This is the right side rail of the lower link in a robot's folding column, 20 a year, and it joins foot hinge, knee and two actuators. From the foot axis, with x forward, z up and y outward from the middle, it holds a 40 x 12 mm roller bearing at the origin from y = 87, a pressed 24 mm knee shaft at (374, 66), and 25 mm actuator shafts with 28 mm end washers at (296, -7) and (324, 69.5); its neighbours run at y = 85 inside and 104 outside, and as the knee opens, the nose of the upper link's seat, which reaches y = 101, swings in under the knee shaft, back to x = 357 and down to z = 20. A lid screws on at z = 13 (x = 55, 155, 255, y = 94.5), a bumper at z = -29 (x = 174 and 340, y = 98), both with M3, and a battery's end at y = 87 has M4 threads at (328, 4.5) and (382, 4.5), while the actuator's 7.5 kN share runs nearly along the rail and bends it with at most 308 N m.

One plate has to hold four shafts in line with the opposite rail, so I mill it from 6061 and bore every seat in the same part. It is 15 mm thick, from y = 87 to 102, with 2 mm of air to the neighbour on each side.

Between foot and knee it is 42 mm high. A pocket 9 mm deep in the outer face leaves a 6 mm web and saves weight where the load is low: 308 N m on the remaining 4,120 mm³ is 75 MPa, and the push adds 17, against a yield of about 240. At the knee the plate rises round the two upper shafts. Under the knee shaft its edge is hollowed for the seat's nose, which clears it by only 0.3 mm with the knee fully open, so I wind the knee open at assembly and file the printed nose if it rubs.

The bearing seat is open from the inner face, with a 3 mm lip behind it. The actuator shafts' bores go right through, with recesses for the washers, so a shaft can be pushed out to change an actuator. The battery's screw heads are sunk 4.4 mm.

The model, in build123d:

```python
"""Right shank rail. Here y points to the robot's left, so the rail lies at y = -87 to -102; the brief counts y outward."""

import math
from build123d import *

Y = Vector(0, 1, 0)
Z = Vector(0, 0, 1)
CUT = Mode.SUBTRACT
BOTH = (1, -1)


def polar(radius, angle, x=0.0, y=0.0):
    return x + radius * math.cos(math.radians(angle)), y + radius * math.sin(math.radians(angle))


def frame(origin, z, x=None):
    return Location(Plane(origin, x_dir=x, z_dir=z))


SNUG = 0.015  # off the seat of a bearing
LEAD = 0.5  # lead-in chamfers
PITCH = {2.5: 0.45, 3: 0.5, 4: 0.7, 5: 0.8, 6: 1.0, 8: 1.25}
CLEAR = {2.5: 2.9, 3: 3.4, 4: 4.5, 5: 5.5, 6: 6.6, 8: 9}
KNEE_AT = (374, 66)
SHANK_Y = 87
RAIL_T = 15
SHANK_TOP = 13
SHANK_BOTTOM = -29
COLUMN_BEARING = (17, 40, 12)  # NJ203: it bears 14 kN at rest, nearly twice its share of an actuator's peak
ANCHOR_D = 25
PIVOT_D = 24
END_WASHER_D, END_WASHER_T = 28, 3.5  # GN 184
FOOT_PIN = (296, -7)
KNEE_ANCHOR = polar(50, 176, *KNEE_AT)
SHANK_BATTERY_AT = Vector(355, -SHANK_Y, -3.5)
SHANK_BATTERY_SCREWS = [Vector(s * 27, 0, 8) for s in BOTH]
BATTERY_COUNTERBORE = 4.4
LID_SCREWS = (55, 155, 255)
BUMPER_SCREWS = (174, 340)
BUMPER_SCREW_Y = 98


def chain(corners):
    """A face from corners that are a point, or the start, middle and end of an arc."""
    edges = []
    for here, ahead in zip(corners, corners[1:] + corners[:1]):
        if len(here) == 3:
            edges.append(Edge.make_three_point_arc(*here))
        if (here[-1] - ahead[0]).length > 1e-6:
            edges.append(Edge.make_line(here[-1], ahead[0]))
    return Face(Wire(edges))


def outline(points):
    """A polygon through (x, y) or (x, y, corner radius)."""
    spots, corners = [Vector(*p[:2]) for p in points], []
    for k, (point, spot) in enumerate(zip(points, spots)):
        if len(point) < 3 or not point[2]:
            corners.append([spot])
            continue
        back, on = (spots[k - 1] - spot).normalized(), (spots[(k + 1) % len(spots)] - spot).normalized()
        half = math.acos(back.dot(on)) / 2
        leg = point[2] / math.tan(half)
        corners.append([spot + back * leg, spot + (back + on).normalized() * point[2] * (1 / math.sin(half) - 1), spot + on * leg])
    return chain(corners)


def belt(circles):
    """The outline that a belt takes anticlockwise round circles (x, y, radius); a negative radius is a hollow."""
    normals = [math.degrees(math.atan2(b[1] - a[1], b[0] - a[0]) - math.acos((a[2] - b[2]) / math.dist(a[:2], b[:2])))
               for a, b in zip(circles, circles[1:] + circles[:1])]
    corners = []
    for k, (x, y, radius) in enumerate(circles):
        wrap = (normals[k] - normals[k - 1]) % 360 - 360 * (radius < 0)
        corners.append([Vector(*polar(radius, normals[k - 1] + wrap * t, x, y)) for t in ((0, 0.5, 1) if radius else (0,))])
    return chain(corners)


def panel(x0, x1, y0, y1, radius=0):
    return outline([(x0, y0, radius), (x1, y0, radius), (x1, y1, radius), (x0, y1, radius)])


def along_y(sketch, a, b, mode=Mode.ADD):
    extrude(Plane.XZ.offset(-a) * sketch, b - a, dir=Y, mode=mode)


def revolved(profile):
    """A solid about z from (radius, z) or (radius, z, chamfer)."""
    spots, points = [Vector(*p[:2]) for p in profile], []
    for k, (point, spot) in enumerate(zip(profile, spots)):
        points += [spot + (spots[j % len(spots)] - spot).normalized() * point[2] for j in (k - 1, k + 1)] if len(point) > 2 else [spot]
    return Solid.revolve(Plane.XZ * chain([[p] for p in points]), 360, Axis.Z)


def sink(profile, points, out, at):
    cutter = revolved([(0, profile[0][1]), *profile, (0, profile[-1][1])])
    add([at * frame(p, -out) * cutter for p in points], mode=CUT)


def holes(points, out, diameter, depth, at=Location()):
    """Plain holes into a face that looks along out."""
    sink([(diameter / 2, 0), (diameter / 2, depth)], points, out, at)


def seats(points, out, diameter, depth, at=Location()):
    """Bores that fit, with a lead-in."""
    sink([(diameter / 2 + LEAD, 0), (diameter / 2, LEAD), (diameter / 2, depth)], points, out, at)


def tapped(points, out, size, depth, at=Location()):
    """Blind threads, with the tap drill three pitches deeper."""
    core = (size - PITCH[size]) / 2
    sink([(size / 2, 0), (size / 2, depth), (core, depth), (core, depth + 3 * PITCH[size])], points, out, at)


def counterbored(points, out, size, head_depth, depth, at=Location()):
    head, bore = {3: 6.5, 4: 8, 5: 10, 6: 11}[size] / 2, CLEAR[size] / 2
    sink([(head, 0), (head, head_depth), (bore, head_depth), (bore, depth)], points, out, at)


def mirrored(piece, plane=Plane.XZ):
    with BuildPart() as part:
        add(piece)
        mirror(about=plane, mode=Mode.REPLACE)
    return part.part


def anchor_seats(points, face, thick):
    """Through a left rail, so that the shaft can be pushed out and the actuator changed."""
    seats([(x, face, z) for x, z in points], -Y, ANCHOR_D, thick)
    holes([(x, face + thick, z) for x, z in points], Y, END_WASHER_D + 0.5, END_WASHER_T)


def bearing_seat(face):
    seats([(0, face, 0)], -Y, COLUMN_BEARING[1] - SNUG, COLUMN_BEARING[2])
    holes([(0, face, 0)], -Y, COLUMN_BEARING[1] - 6, RAIL_T)


def shank_rail():
    knee_x, outer = KNEE_AT[0], SHANK_Y + RAIL_T
    with BuildPart() as part:
        along_y(belt([(0, 0, 26), (30, SHANK_BOTTOM + 10, 10), (knee_x + 12, SHANK_BOTTOM + 6, 6), (knee_x + 16, SHANK_TOP - 4, 4), (knee_x - 12, SHANK_TOP + 15, -15),
                      (*KNEE_AT, 20), (*KNEE_ANCHOR, 18), (286, SHANK_TOP + 14, -14), (34, SHANK_TOP + 14, -14)]), SHANK_Y, outer)
        along_y(panel(45, 270, SHANK_BOTTOM + 11, SHANK_TOP - 11, 7), outer - 9, outer, CUT)
        bearing_seat(SHANK_Y)
        seats([(KNEE_AT[0], SHANK_Y, KNEE_AT[1])], -Y, PIVOT_D, RAIL_T)
        anchor_seats([FOOT_PIN, KNEE_ANCHOR], SHANK_Y, RAIL_T)
        tapped([(x, SHANK_Y + RAIL_T / 2, SHANK_TOP) for x in LID_SCREWS], Z, 3, 7)
        tapped([(x, BUMPER_SCREW_Y, SHANK_BOTTOM) for x in BUMPER_SCREWS], -Z, 3, 7)
    return part.part


def shank_battery_screws(out):
    return [SHANK_BATTERY_AT + point - Y * out for point in SHANK_BATTERY_SCREWS]


with BuildPart() as part:
    add(mirrored(shank_rail()))
    counterbored(shank_battery_screws(RAIL_T), -Y, 4, BATTERY_COUNTERBORE, RAIL_T)

result = part.part
```
